Two equal toothed discs, joined side by side, drive a nylon link track on a small robot; 1,200 discs a year. The links pitch at 9.1 mm under tension, with windows 5 mm long and 3.6 mm wide for the teeth. Their running face lies 2 mm inside the pins, and guide horns stand 5 mm further in and pass between the discs. The discs sit on an 8.9 mm spigot with a flat 3.4 mm from its axis. Three standoffs for M3 screws, 9 mm from the axis, join them and reach out to 11.6 mm radius. At 170 rpm the track must run at 0.3 m/s or more, with as much pull as the horns allow; a stall gives 37 N.

Fewer teeth mean more pull, until the horns hit the standoffs. With 13 teeth the horns would come in to 11.5 mm radius, against standoffs at 11.6. With 14 they stop at 12.9 mm, and the track runs at 14 × 9.1 × 170 / 60 = 361 mm/s.

The disc is 2 mm stainless 304, laser-cut in one go and tumbled so that it doesn't scrape the nylon. Links seat on an 18 mm root radius. Teeth 3.8 mm wide at the foot enter the 5 mm windows with room to spare, and their tips stand 0.85 mm beyond the pins. One tooth taking all 37 N sees about 20 MPa.

A D-shaped hole, 0.2 mm larger than the spigot, drives the disc and sets its angle. Since 14 doesn't divide by three, two discs screwed together a third of a turn apart would have their teeth out of line. A 1.8 mm hole in the rim marks the right match.

The part in CadQuery (millimetres):

```python
"""Sprocket disc."""

from math import radians, sin, sqrt
import cadquery as cq

PLATE = 2  # thickness of the disc
TEETH = 14
ROOT_R, TIP_R = 18, 21.3  # the links seat on the root, and the tips stand beyond the pins
TOOTH_ROOT, TOOTH_TIP = 3.8, 2.2
MARK_D, MARK_R = 1.8, 15  # the hole by which a pair of discs is lined up
SPOKES, SCREW_R, DISC_HOLE = 3, 9, 3.2
SPROCKET_RIM_R = 13.4
DISC_HUB_R = 6.7
SPOKE_FLARE = 8
SPIGOT_D, SPIGOT_FLAT = 8.9, 3.4  # the flat, from the axis
SPIGOT_PLAY = 0.2


def disc_window(rim_r, corner_r):
    """The opening between two spokes, about +x: inside the rim, outside a hub whose sides flare into the spokes."""
    reach = 2 * rim_r
    flank = DISC_HUB_R + reach * sin(radians(SPOKE_FLARE))
    return (
        cq.Workplane("XY")
        .polyline([(DISC_HUB_R - 0.2, 0), (flank, -reach), (reach, 0), (flank, reach)])
        .close()
        .extrude(PLATE)
        .edges("|Z and <X")
        .fillet(8)
        .intersect(cq.Workplane("XY").circle(rim_r).extrude(PLATE))
        .edges("|Z")
        .filter(lambda e: abs(e.Center().y) > rim_r / 2)
        .fillet(corner_r)
    )


tooth = (
    cq.Workplane("XY")
    .polyline([
        (TIP_R, TOOTH_TIP / 2),
        (ROOT_R - 0.3, TOOTH_ROOT / 2),
        (ROOT_R - 0.3, -TOOTH_ROOT / 2),
        (TIP_R, -TOOTH_TIP / 2),
    ])
    .close()
    .extrude(PLATE)
    .edges("|Z and >X")
    .fillet(0.5)
)

disc = cq.Workplane("XY").circle(ROOT_R).extrude(PLATE)
for i in range(TEETH):
    disc = disc.union(tooth.rotate((0, 0, 0), (0, 0, 1), i * 360 / TEETH))

window = disc_window(SPROCKET_RIM_R, 1)
for i in range(SPOKES):
    disc = disc.cut(window.rotate((0, 0, 0), (0, 0, 1), (i + 0.5) * 360 / SPOKES))

screw_holes = (
    cq.Workplane("XY")
    .polarArray(SCREW_R, 0, 360, SPOKES)
    .circle(DISC_HOLE / 2)
    .extrude(PLATE)
)
mark = cq.Workplane("XY").center(MARK_R, 0).circle(MARK_D / 2).extrude(PLATE)

# the spigot's flat drives both discs and keeps their teeth in line
spigot_r = (SPIGOT_D + SPIGOT_PLAY) / 2
flat_x = SPIGOT_FLAT + SPIGOT_PLAY / 2
flat_y = sqrt(spigot_r**2 - flat_x**2)
spigot = (
    cq.Workplane("XY")
    .moveTo(flat_x, flat_y)
    .threePointArc((-spigot_r, 0), (flat_x, -flat_y))
    .close()
    .extrude(PLATE)
)

result = disc.cut(screw_holes).cut(mark).cut(spigot)
```
